Front and top of a spray robot's pressurised shoulder housing. Datum: the waist axis at the housing's underside; y forward, z up.

- Side plates: inner faces at x ±232. Floor: front edge at y 218, z 15. Back plate: leans back 15°, top outer edge at y −207, z 324.
- The arm's root turns outside, within 99 mm of an axis at y 105, z 350.
- Two 12 mm ears, inner faces at x ±150, stand on the hood; each presses down with up to 3.1 kN.
- Below the arm's axis, two chains pass an opening of 28 × 56. Screws there: M4 at x ±22.5, y 81 and 129; M6 at x ±94, y 83 and 127; earth M6 at y 220.
- Cylinder foot at z 358: M8 at x 90 and 118, y −73 and −22.
- Hose ports: M12 at x 0 and 30, y −120; two M16 × 1 facing rearward.
- A key must reach eight floor screws, evenly spaced on a 130 circle round the waist axis, the first 22.5° from x.

The arm's root needs 99 mm round its axis, so the top steps down: a floor 100 mm below the axis and an upright 100 mm behind it. The rest of the top stays at z 358.

That step also carries the ears. Each presses with 3.1 kN about 80 mm from a side plate, a moment of 0.25 kNm. The upright, 108 mm high and 5 mm thick, works as a beam across the housing and takes it at about 26 MPa.

One S235 sheet, 5 mm thick and 464 mm wide, is laser-cut with all its holes but the gun's two ports, and folded four times, with 5 mm inside radius. A single sheet keeps the seams that must hold air to its edges. The last fold slopes down to the back plate and gives the gun's two ports a face of their own. Their edges lie only 4 mm from the bend, which would pull them oval, so they are drilled and tapped after folding. Its end stops short of the back's outer edge, which leaves a vee for the weld.

Eight 12 mm holes stand over the floor screws, four on each level. They are threaded for plugs.

The part in build123d (millimetres):

```python
"""Housing hood."""

import math
from functools import cache
from build123d import *

X = Vector(1, 0, 0)
Z = Vector(0, 0, 1)
CUT = Mode.SUBTRACT
CLEAR = {3: 3.4, 4: 4.5, 5: 5.5, 6: 6.6, 8: 9, 10: 11, 12: 13.5}  # ISO 273, medium


def polar(radius, angle):
    return radius * math.cos(math.radians(angle)), radius * math.sin(math.radians(angle))


def ring(number, diameter, start=0.0):
    return [polar(diameter / 2, start + 360 * k / number) for k in range(number)]


def grid(xs, ys):
    return [(x, y) for x in xs for y in ys]


def both(size):
    return -size, size


def rectangle(x0, y0, x1, y1, radius=0):
    return [(*p, radius) if radius else p for p in ((x0, y0), (x1, y0), (x1, y1), (x0, y1))]


def centred(width, height, radius=0, at=(0, 0)):
    return rectangle(at[0] - width / 2, at[1] - height / 2, at[0] + width / 2, at[1] + height / 2, radius)


def shifted(points, dx, dy):
    return [(x + dx, y + dy) for x, y in points]


SHOULDER_Y = 105
STEP_EARTH = (0, 220)
NECK_SCREWS = ring(8, 130, 22.5)
HOUSE_W, HOUSE_WALL, HOUSE_FLOOR, HOOD_T, BACK_T, BACK_Y, BACK_LEAN, BACK_H = 480, 8, 15, 5, 6, -120, 15, 335
HOOD_TOP, HOOD_STEP, STEP_Y, BROW_Y, NOSE_Y, CHIN_Y = 358, 250, 5, -188, 275, 218
GUN_PORTS = grid((-12, 20), [0])
GUN_PORT_THREAD = (16, 1)
HOOD_PORTS = [(0, -120), (30, -120)]
WRIST_BRACKET_SCREWS = grid([94], both(22))
BELT_OPENING = (28, 56)
WELL_SCREWS = grid(both(22.5), both(24))
YOKE_X = 104
PIVOT = (-35, 425)
YOKE_SCREWS = grid(both(14), (-38, 13))
BACK_FACE = Pos(0, BACK_Y, 0) * Rot(90 + BACK_LEAN, 0, 0) * Pos(0, BACK_H / 2, 0)


def outline(points, plane=Plane.XY):
    """A polygon; a third number rounds that corner."""
    with BuildSketch(plane) as sketch:
        Polygon(*[p[:2] for p in points], align=None)
        for x, y, radius in (p for p in points if len(p) > 2):
            fillet(sketch.vertices().sort_by_distance((x, y, 0))[0], radius)
    return sketch.sketch


def slab(points, low, high, plane=Plane.XY, mode=Mode.ADD):
    extrude(outline(points, plane.offset(low)), high - low, dir=plane.z_dir, mode=mode)


def folded(path, thickness, radius):
    """The section of a folded sheet: one face follows the path, the metal lies to its left."""
    corners = [Vector(p[0], p[1]) for p in path]
    ways = [(b - a).normalized() for a, b in zip(corners, corners[1:])]
    near, far = [], []
    for k, corner in enumerate(corners):
        before, after = ways[max(k - 1, 0)], ways[min(k, len(ways) - 1)]
        across = corner + Z.cross(before + after) * (thickness / (1 + before.dot(after)))
        inside = path[k][2] if len(path[k]) > 2 else radius
        radii = (inside + thickness, inside) if before.cross(after).Z > 0 else (inside, inside + thickness)
        bend = 0 < k < len(ways)
        near.append((corner.X, corner.Y, radii[0]) if bend else (corner.X, corner.Y))
        far.append((across.X, across.Y, radii[1]) if bend else (across.X, across.Y))
    return near + far[::-1]


def toward(a, b, distance):
    share = distance / math.dist(a[:2], b[:2])
    return a[0] + (b[0] - a[0]) * share, a[1] + (b[1] - a[1]) * share


def turned(profile, lead_in=0.5, plane=Plane.XY, mode=Mode.ADD):
    """Revolves a half section (radius, z), drawn counter-clockwise; square outside corners get their lead-in."""
    points = []
    for a, b, c in zip(profile[-1:] + profile, profile, profile[1:] + profile[:1]):
        turn = (b[0] - a[0]) * (c[1] - b[1]) - (b[1] - a[1]) * (c[0] - b[0])
        legs = math.dist(a, b), math.dist(b, c)
        square = turn > 0.99 * legs[0] * legs[1]
        points += [toward(b, a, lead_in), toward(b, c, lead_in)] if lead_in and square and b[0] and min(legs) > 1.9 * lead_in else [b]
    revolve(outline(points, Plane(plane.origin, plane.x_dir, -plane.y_dir)), Axis(plane.origin, plane.z_dir), mode=mode)


def steps(start, outside, inside=()):
    """A half section from (diameter, z at which it ends) along the outside and along the bore."""
    def run(lengths):
        ends = [start] + [z for _, z in lengths]
        return [(d / 2, z) for k, (d, _) in enumerate(lengths) for z in ends[k:k + 2]]
    return run(outside) + run(inside or [(0, outside[-1][1])])[::-1]


def sink(points, plane, profile):
    with BuildPart(mode=Mode.PRIVATE) as tool:
        turned(profile, 0)
    add([plane.location * Pos(*p) * tool.part for p in points], mode=CUT)


def holes(points, d, depth, plane):
    sink(points, plane, steps(-depth, [(d, 0)]))


def top(z):
    return Plane.XY.offset(z)


def back_point(up, inward):
    """(y, z) of a place so far up the leaning back and so far inside its outer face."""
    p = (BACK_FACE * Pos(0, up - BACK_H / 2, -inward)).position
    return p.Y, p.Z


BROW = (back_point(BACK_H, 0), (BROW_Y, HOOD_TOP))
BROW_WAY = Vector(0, BROW[1][0] - BROW[0][0], BROW[1][1] - BROW[0][1]).normalized()
BROW_SEAM = BACK_T * BROW_WAY.dot(Vector(0, *polar(1, BACK_LEAN))) + 0.02  # the hood's end meets the back's inner edge, and leaves a vee for the weld
HOOD_PATH = [(CHIN_Y, HOUSE_FLOOR), (NOSE_Y, HOOD_STEP), (STEP_Y, HOOD_STEP), (STEP_Y, HOOD_TOP), BROW[1], toward(*BROW, BROW_SEAM)]
BROW_FACE = Plane((0, *toward(*BROW, 21)), x_dir=X, z_dir=X.cross(BROW_WAY))
HOUSE_IN = HOUSE_W / 2 - HOUSE_WALL
DRIVER_HOLES = {HOOD_TOP: [p for p in NECK_SCREWS if p[1] < STEP_Y], HOOD_STEP: [p for p in NECK_SCREWS if p[1] > STEP_Y]}


@cache
def make_housing_hood():
    step = top(HOOD_STEP)
    with BuildPart() as hood:
        slab(folded(HOOD_PATH, HOOD_T, HOOD_T), -HOUSE_IN, HOUSE_IN, Plane.YZ)
        slab(centred(*BELT_OPENING, 4, (0, SHOULDER_Y)), -HOOD_T, 0, step, CUT)  # the wrist's motor chains pass
        holes(shifted(WELL_SCREWS, 0, SHOULDER_Y), CLEAR[4], HOOD_T, step)
        holes([STEP_EARTH], 6, HOOD_T, step)
        holes([(side * x, SHOULDER_Y + y) for side in (1, -1) for x, y in WRIST_BRACKET_SCREWS], CLEAR[6], HOOD_T, step)
        holes(shifted(YOKE_SCREWS, YOKE_X, PIVOT[0]), CLEAR[8], HOOD_T, top(HOOD_TOP))
        holes(HOOD_PORTS, 12, HOOD_T, top(HOOD_TOP))
        for level, points in DRIVER_HOLES.items():  # for the driver to the screws of the waist
            holes(points, 12, HOOD_T, top(level))
        holes(GUN_PORTS, GUN_PORT_THREAD[0], HOOD_T, BROW_FACE)
    return hood.part


result = make_housing_hood()
```
